The oil pump of a vacuum pump sits at the back; a bearing and a valve at the front need its oil. We need the line between them. It must also wet four exhaust reeds on the way, so that they seal.

x runs back from the front plate's rear face, z up from the shaft axis; everything lies in one upright plane. The front compression fitting for 6 mm tube points back at z = 117, and the tube bottoms in it at x = 6. The rear one points up at x = 216.5, and the tube bottoms at z = 90. Each grips about 12 mm of straight tube. The reeds lie at z = 74, centred on x = 30, 65, 100 and 189.

Oil is at about 1.7 bar, 10 to 80 °C. The reeds may take only about 1 l/min in all, or the valve at the front loses pressure. 1,000 tubes a year.

Soft copper bends easily and suits compression fittings: 6 mm outside, 1 mm wall, 4 mm bore. Pressure is no issue at 1.7 bar.

The two fittings stand at right angles in one plane, so one 90° bend is enough. Its 12 mm radius, twice the tube's diameter, leaves 15 mm of straight tube above the rear seat, more than the 12 mm gripped. The bend begins at x = 204.5, behind the last reed, so all the jets are drilled in straight tube.

Each reed gets one 0.6 mm hole in the underside of the tube, right above it. Together the four holes have 1.1 mm² against the bore's 12.6 mm². The tube therefore loses little pressure along its length, all four jets run alike, and enough pressure is left at the front. The flow with cold and hot oil is still to be tested.

The part in OpenSCAD (millimetres):

```openscad
// Oil tube, placed as in the whole pump: the front plate's rear face is at x = 172,
// the shaft axis at z = 153, and the tube's upright plane at y = -10.

$fn = 96;

AXIS = 153;  // height of the shaft
SUPPORT_L = 144;
FRONT_T = 28;
STAGE_1 = 136;
MIDDLE_T = 36;
STAGE_2 = 34;
DECK = 84;
BUSH_L = 20;
OIL_U = -10;
REEDS_1 = [30, 65, 100];
REEDS_2 = [17];
JET_D = 0.6;  // the jets over the reeds leave enough oil pressure to hold the inlet valve open
TUBE_D = 6;
TUBE_R = 12;
TUBE_SEAT = 6;
OIL_TUBE_V = 117;
STATOR_1_X = SUPPORT_L + FRONT_T;
MIDDLE_X = STATOR_1_X + STAGE_1;
STATOR_2_X = MIDDLE_X + MIDDLE_T;
END_X = STATOR_2_X + STAGE_2;
BUSH_MID = BUSH_L / 2 + 0.5;

TUBE_FOOT = AXIS + DECK + TUBE_SEAT;
TUBE_START = STATOR_1_X + TUBE_SEAT;
TUBE_END = END_X + BUSH_MID;
TUBE_TOP = AXIS + OIL_TUBE_V;
TUBE_WALL = 1;
REED_X = concat([for (z = REEDS_1) STATOR_1_X + z], [for (z = REEDS_2) STATOR_2_X + z]);
eps = 0.01;

// Round bar along the tube's path, longer by over at both ends
module bar(d, over = 0) {
    bend_x = TUBE_END - TUBE_R;
    bend_z = TUBE_TOP - TUBE_R;

    translate([TUBE_START - over, OIL_U, TUBE_TOP])
        rotate([0, 90, 0])
            cylinder(d = d, h = bend_x - TUBE_START + over + eps);

    translate([bend_x, OIL_U, bend_z])
        rotate([90, 0, 0])
            rotate_extrude(angle = 90)
                translate([TUBE_R, 0])
                    circle(d = d);

    translate([TUBE_END, OIL_U, TUBE_FOOT - over])
        cylinder(d = d, h = bend_z - TUBE_FOOT + over + eps);
}

module oil_jets() {
    for (x = REED_X)
        translate([x, OIL_U, TUBE_TOP - TUBE_D / 2 - eps])
            cylinder(d = JET_D, h = 2 * TUBE_WALL + eps);
}

difference() {
    bar(TUBE_D);
    bar(TUBE_D - 2 * TUBE_WALL, over = 1);
    oil_jets();
}
```
